This link joins a robot's upper arm to its forearm and houses the forearm's roll drive. Measure from the elbow axis: x back, y across, z up. From level it turns 56° down and 199° up between fork faces at y = ±64.5 mm. Its gear enters from -y: flange 95 across, seated at y = -25, twelve M3 on an 84 circle. A 52 × 7 bearing sits at y = 54 to 61, with the harness passing through. A 12 mm stop pin, 44 straight above the axis, ends at y = 53.5 and can hit with 3.4 kN through 10 mm buffers.

The roll axis runs forward at z = 10. Its gear flange, 84 across, seats at x = -73 with twelve M3 on a 74 circle; the forearm seam is at x = -90. The roll motor, 40 square and 95 long, starts at x = -42, y = 14.6, z = -30, on a bracket with two M4 at (±11, -15.5, -4). Peak elbow torque is 82 N m. 500 a year.

Two crossing gear seats, a motor and a harness need a hollow body that no straight tool could form, so it is cast in sand round a core in A356, treated to T6, then milled.

The shell has 4.5 mm walls. It is round, 106 mm across, at the forearm seam. Behind that a belly swells downward to take the motor, and the rear is open so that the drive can go in; a cap closes it on four M3 screws.

The cross barrel is 122 mm wide and runs clear of the fork. Between the elbow gear's seat and the bracket pad stands a 9.5 mm wall. The two M4 threads go through it, where a key reaches them through the bearing side to tension the belt.

The stop groove is 12.7 mm wide and 8 mm deep. It runs 10 mm past each end of the pin's travel, which is the buffers' room. The gear seats are cut first, and the bearing seat is located from the finished one.

The part in build123d (millimetres):

```python
"""Elbow."""

import math
from collections import namedtuple
from functools import cache
from itertools import accumulate
from build123d import *

UP, DOWN, FRONT, REAR, NEAR, FAR = (0, 0, 1), (0, 0, -1), (-1, 0, 0), (1, 0, 0), (0, -1, 0), (0, 1, 0)
CENTRE = [(0, 0)]
Holes = namedtuple("Holes", "out level spots d depth kind", defaults=("drilled",))
Pocket = namedtuple("Pocket", "out level corners depth")
Groove = namedtuple("Groove", "out level centre radius width depth start end", defaults=(0, 360))


def polar(radius, angle, centre=(0, 0)):
    return centre[0] + radius * math.cos(math.radians(angle)), centre[1] + radius * math.sin(math.radians(angle))


def bolt_circle(diameter, count, first=0, centre=(0, 0)):
    return [polar(diameter / 2, first + 360 * k / count, centre) for k in range(count)]


def oblong(u0, u1, v0, v1, radius):
    return [(u0, v1, radius), (u1, v1, radius), (u1, v0, radius), (u0, v0, radius)]


def inset(points, by):
    """A clockwise outline moved inward; a corner's radius, if it has one, follows."""
    result = []
    for a, p, b in zip(points[-1:] + points[:-1], points, points[1:] + points[:1]):
        before, after = (Vector(*q[:2]).sub(Vector(*r[:2])).normalized() for q, r in ((p, a), (b, p)))
        along, step = (before + after).normalized(), by(*p) if callable(by) else by
        reach = step / along.dot(after) if len(p) > 2 else step
        result.append((p[0] + reach * along.Y, p[1] - reach * along.X, *(r + step * math.copysign(1, before.cross(after).Z) for r in p[2:])))
    return result


def point(out, level, spot):
    """A spot of a face in space."""
    axis = [abs(c) for c in out].index(1)
    return (*spot[:axis], level, *spot[axis:2])


ELBOW_OFFSET = 10
J3_RANGE = (-199, 56)  # -109 to +146 from the stretched arm: at any roll, the forearm clears the upper arm through the buffers' whole stroke
J4_AT = (0, ELBOW_OFFSET)
WALL, LIGHT_WALL, STOCK, SEAT_STOCK, DRAFT = 5, 4.5, 2.5, 1.5, math.tan(math.radians(1.6))
LEAD_IN = 0.5
SEAM = 1
PITCH = {3: 0.5, 4: 0.7, 5: 0.8, 6: 1, 8: 1.25}
SEAL_WIDTH = 3.2
SEAL_DEPTH = 2
Gear = namedtuple("Gear", "d flange nose_d nose outer_pcd outer_count inner_pcd inner_count screw wave_d shaft_d bore shaft")
GEAR_3 = Gear(95, 19, 75, 19, 84, 12, 62, 16, 3, 49, 0, 0, 0)
GEAR_4 = Gear(84, 19, 64, 18, 74, 12, 54, 16, 3, 42, 25, 19, 19)


def flange_ring(gear, centre=(0, 0)):
    return bolt_circle(gear.outer_pcd, gear.outer_count, 45, centre)


HUB_GAP = 2
Bearing = namedtuple("Bearing", "bore d width")
B6808 = Bearing(40, 52, 7)
WAVE_WASHER = 0.6
Stop = namedtuple("Stop", "radius pin groove boss travel")
J3_STOP = Stop(44, 12, 12.7, 28, J3_RANGE)
STOP_DEPTH = 8
STOP_BUFFER = 10
ZERO_PIN = 4
ZERO_DEPTH = 4.5


def zero_spot(bearing, centre=(0, 0)):
    return bolt_circle(bearing.d + 10, 1, 0, centre)


def stop_groove(stop, half):
    beyond = math.degrees(STOP_BUFFER / stop.radius)
    return Groove(FAR, half, (0, 0), stop.radius, stop.groove, STOP_DEPTH, 90 - stop.travel[1] - beyond, 90 - stop.travel[0] + beyond)


def hub_cuts(gear, half):
    """The cuts on the elbow axis: the gear pocket, and opposite it the bearing seat."""
    depth = gear.nose + gear.flange - HUB_GAP
    return {
        "gear pocket": Holes(NEAR, -half, CENTRE, gear.d, depth, "seat"),
        "flange screws": Holes(NEAR, depth - half, flange_ring(gear), gear.screw, 10.5, "tapped"),
        "bearing seat": Holes(FAR, half, CENTRE, B6808.d, B6808.width + WAVE_WASHER, "seat"),
        "cable way": Holes(FAR, half - B6808.width, CENTRE, B6808.d - 5, 7, "milled"),
        "hub zero hole": Holes(FAR, half, zero_spot(B6808), ZERO_PIN, ZERO_DEPTH, "reamed"),
    }


J3_FACE = 63
J4_SEAM = -90
TUBE_R = 53
ELBOW_REAR = 61
BELLY = 30
BARREL_R = 54
BARREL_HALF = J3_FACE - HUB_GAP
J4_FLANGE = -73
J4_BULKHEAD = 7
J4_PAD = -15.5
J4_SEAL_R = 47.5
J4_BRACKET_SCREWS, ELBOW_EARTH = [(-11, -4), (11, -4)], (-10, -60)
CAP_SCREWS = [(-33.5, 44), (33.5, 44), (26, -62.5), (-26, -62.5)]
USER_BOSS_D = 12
ELBOW_BOSS = -39
ELBOW_CUTS = {
    **hub_cuts(GEAR_3, BARREL_HALF),
    "stop groove": stop_groove(J3_STOP, BARREL_HALF),
    "tension screws": Holes(NEAR, GEAR_3.nose + GEAR_3.flange - J3_FACE, J4_BRACKET_SCREWS, 4, 14, "tapped"),  # reached through the hollow axle of J3
    "bracket pad": Holes(FAR, J4_PAD + 2 * SEAT_STOCK, CENTRE, 44, 2 * SEAT_STOCK, "milled"),
    "J4 pocket": Holes(FRONT, J4_SEAM + SEAM / 2, [J4_AT], GEAR_4.d, J4_FLANGE - J4_SEAM - SEAM / 2, "seat"),
    "J4 pulley way": Holes(FRONT, J4_FLANGE, [J4_AT], 44, J4_BULKHEAD + 1, "milled"),
    "J4 screws": Holes(FRONT, J4_FLANGE, flange_ring(GEAR_4, J4_AT), 3, J4_BULKHEAD + 1.5, "tapped"),
    "seal groove": Groove(FRONT, J4_SEAM + SEAM / 2, J4_AT, J4_SEAL_R, SEAL_WIDTH, SEAL_DEPTH),
    "cap screws": Holes(REAR, ELBOW_REAR, CAP_SCREWS, 3, 7, "tapped"),
    "earth screw": Holes(REAR, ELBOW_REAR, [ELBOW_EARTH], 4, 7, "tapped"),
    "J4 zero hole": Holes(FAR, TUBE_R, [(J4_SEAM + 8, ELBOW_OFFSET)], ZERO_PIN, ZERO_DEPTH, "reamed"),
    "user thread": Holes(UP, ELBOW_OFFSET + TUBE_R + 3, [(ELBOW_BOSS, 0)], 4, 9, "tapped"),
}


def frame(out, level, spot=(0, 0), turn=0):
    """The place of a part that stands on a face: its z along out, its x turned from the face's first axis toward the second."""
    return Plane(point(out, level, spot), x_dir=point(out, 0, polar(1, turn)), z_dir=out).location


def contour(corners, out=UP, level=0):
    """A polygon whose corners (u, v, radius) are rounded."""
    spots, bends = [Vector(point(out, level, c)) for c in corners], []
    for a, p, b, corner in zip(spots[-1:] + spots[:-1], spots, spots[1:] + spots[:1], corners):
        back, on = (a - p).normalized(), (b - p).normalized()
        half, radius = math.acos(back.dot(on)) / 2, corner[2]
        bends.append((p + back * (radius / math.tan(half)), p + (back + on).normalized() * (radius / math.sin(half) - radius), p + on * (radius / math.tan(half))))
    edges = []
    for bend, following in zip(bends, bends[1:] + bends[:1]):
        edges += [Edge.make_three_point_arc(*bend)] if bend[0] != bend[2] else []
        edges.append(Edge.make_line(bend[2], following[0]))
    return Wire(edges)


def curve(points, out, level, like=None):
    """A closed, smooth curve; curves that are spaced like one outline loft cleanly."""
    like = like or points
    spacing = [0, *accumulate(math.dist(a, b) ** 0.75 for a, b in zip(like, like[1:] + like[:1]))]
    whole = Edge.make_spline([Vector(point(out, level, p)) for p in points], periodic=True, parameters=spacing).geom_adaptor()
    breaks, edges = [round(k * len(points) / 4) for k in range(5)], []
    for a, b in zip(breaks, breaks[1:]):
        run = spacing[a:b + 1]
        edges.append(Edge.make_spline([Vector(whole.Value(s)) for s in run], [Vector(whole.DN(s, 1)) for s in (run[0], run[-1])], parameters=run, scale=False))
    return Wire(edges)


def skin(*bands):
    """One solid from lofts that follow each other, with a crease between them."""
    sides = [face for band in bands for face in Shell.make_loft(band, ruled=len(band) == 2).faces()]
    return Solid(Shell([Face(bands[0][0]), *sides, Face(bands[-1][-1])]))


def drafted(corners, *levels):
    """A prism across the parting that has its outline at the outermost level and grows toward the middle."""
    edge = max(map(abs, levels))
    wires = [contour(inset(corners, (abs(y) - edge) * DRAFT), FAR, y) for y in levels]
    return skin(*zip(wires, wires[1:]))


def stub(out, level, spot, d, length, draft=DRAFT):
    """A boss, core print or cored hole that narrows as it rises."""
    plane = Plane(frame(out, level, spot))
    return Solid.make_cone(d / 2, d / 2 - length * draft, length, plane) if draft else Solid.make_cylinder(d / 2, length, plane)


def prism(corners, out, level, length):
    return Solid.extrude(Face(contour(corners, out, level)), Vector(out) * length)


def oval(half, above, below, fullness, centre=0):
    """A section (y, z), clockwise from its lowest point; fullness (above, below) is 2 for an ellipse."""
    result = []
    for k in range(24):
        c, s = polar(1, -90 - 15 * k)
        height, n = (above, fullness[0]) if s > 0 else (below, fullness[1])
        reach = (abs(c / half) ** n + abs(s / height) ** n) ** (-1 / n)
        result.append((reach * c, centre + reach * s))
    return result


def cutters(cut):
    """The solids that a machined feature takes away."""
    if isinstance(cut, Pocket):
        return [prism(cut.corners, cut.out, cut.level, -cut.depth)]
    if isinstance(cut, Groove):
        inner, outer = cut.radius - cut.width / 2, cut.radius + cut.width / 2
        place = frame(cut.out, cut.level, cut.centre, cut.end if cut.out in (FAR, DOWN, FRONT) else cut.start)
        section = Face(Wire.make_polygon([(inner, 0, 0), (outer, 0, 0), (outer, 0, -cut.depth), (inner, 0, -cut.depth)]))
        ends = [polar(cut.radius, angle, cut.centre) for angle in (cut.start, cut.end) if cut.end - cut.start < 360]
        return [place * Solid.revolve(section, cut.end - cut.start, Axis.Z), *cutters(Holes(cut.out, cut.level, ends, cut.width + 0.02, cut.depth))]
    r, bottom = cut.d / 2, -cut.depth - 0.8 * (cut.kind == "reamed")
    profile = [(r + LEAD_IN, 0), (r, -LEAD_IN), (r, bottom)] if cut.kind == "seat" else [(r, 0), (r, bottom)]
    if cut.kind == "tapped":
        profile += [(r - PITCH[cut.d] / 2, bottom), (r - PITCH[cut.d] / 2, bottom - 2 * PITCH[cut.d])]
    profile = [(0, 0), *profile, (0, profile[-1][1])]
    hole = Solid.revolve(Face(Wire.make_polygon([(x, 0, z) for x, z in profile])), 360, Axis.Z)
    return [frame(cut.out, cut.level, spot) * hole for spot in cut.spots]


def machine(cuts):
    """Takes a piece's holes, pockets and grooves out of the part that is being built."""
    add([tool for cut in cuts.values() for tool in cutters(cut)], mode=Mode.SUBTRACT)


def face_off(*faces):
    """Takes away the stock beyond each (way, level)."""
    add([prism(oblong(-500, 500, -500, 500, 0), out, level, 50) for out, level in faces], mode=Mode.SUBTRACT)


Blank = namedtuple("Blank", "body pockets cores prints")


def cast(blank):
    add(blank.body)
    add([*blank.pockets, *blank.cores], mode=Mode.SUBTRACT)


def elbow_section(x, wall=0):
    """Round at the J4 seam; behind it a belly swells for the J4 motor."""
    swell = min(max((x - J4_SEAM - 2 - wall) / 52, 0), 1)
    swell = (1 - (1 - swell) ** 3) * min(swell * 7, 1) ** 0.5
    keel, *rest = oval(TUBE_R - wall, TUBE_R - wall, TUBE_R - wall + BELLY * swell, (2, 2 + 0.8 * swell), ELBOW_OFFSET)
    return [(0, keel[1] - 0.7 * swell), *rest]


def elbow_loft(wall, *stations):
    return [curve(elbow_section(x, wall), REAR, x, elbow_section(ELBOW_REAR)) for x in stations]


@cache
def elbow_blank():
    front, rear, seat = J4_SEAM - 3, ELBOW_REAR + STOCK + 1, ELBOW_CUTS["flange screws"].level
    with BuildPart() as body:
        add(skin(elbow_loft(0, *(front + (rear - front) * k / 20 for k in range(21)))))
        add(drafted(oblong(front + 2, rear - 2, -90, 90, 1), -TUBE_R - 1, 0, TUBE_R + 1), mode=Mode.INTERSECT)
        add([stub(out, 0, (0, 0), 2 * (BARREL_R + BARREL_HALF * DRAFT), BARREL_HALF) for out in (NEAR, FAR)])
        add(stub(DOWN, ELBOW_CUTS["user thread"].level, (ELBOW_BOSS, 0), USER_BOSS_D, 5, -0.1))
    mouth = inset(elbow_section(rear), 11)
    prints = [skin([curve(mouth, REAR, x) for x in (ELBOW_REAR - 14, rear + 25)]),
              stub(FRONT, J4_FLANGE - SEAT_STOCK, J4_AT, GEAR_4.d - 2 * STOCK, 40, 0)]
    with BuildPart() as room:
        start = J4_FLANGE + J4_BULKHEAD
        add(skin(elbow_loft(LIGHT_WALL, *(start + (ELBOW_REAR - 11 - start) * k / 12 for k in range(13)))))
        add(stub(FAR, 0, (0, 0), 2 * BARREL_R - 8, BARREL_HALF - STOP_DEPTH - 4))
        add([*prints, stub(REAR, J4_FLANGE - 3, J4_AT, 39, 14, 0)])
        boss = GEAR_3.d / 2 + WALL
        add(prism([(-boss, 80, 1), (boss, 80, 1), (boss, -boss, 20), (-boss, -boss, boss)], NEAR, seat + 8, 60), mode=Mode.SUBTRACT)
        add(stub(FAR, seat + 7, (0, 0), 42, J4_PAD + SEAT_STOCK - seat - 7), mode=Mode.SUBTRACT)
        add(stub(REAR, ELBOW_REAR - 10, ELBOW_EARTH, 13, rear - 2 - ELBOW_REAR + 10, 0), mode=Mode.SUBTRACT)
    pocket = stub(FAR, -BARREL_HALF - 1, (0, 0), GEAR_3.d - 3, BARREL_HALF + 1 + seat - SEAT_STOCK)
    return Blank(body.part, [pocket], [room.part], prints)


with BuildPart() as part:
    cast(elbow_blank())
    face_off((FRONT, J4_SEAM + SEAM / 2), (REAR, ELBOW_REAR))
    machine(ELBOW_CUTS)

result = part.part
```
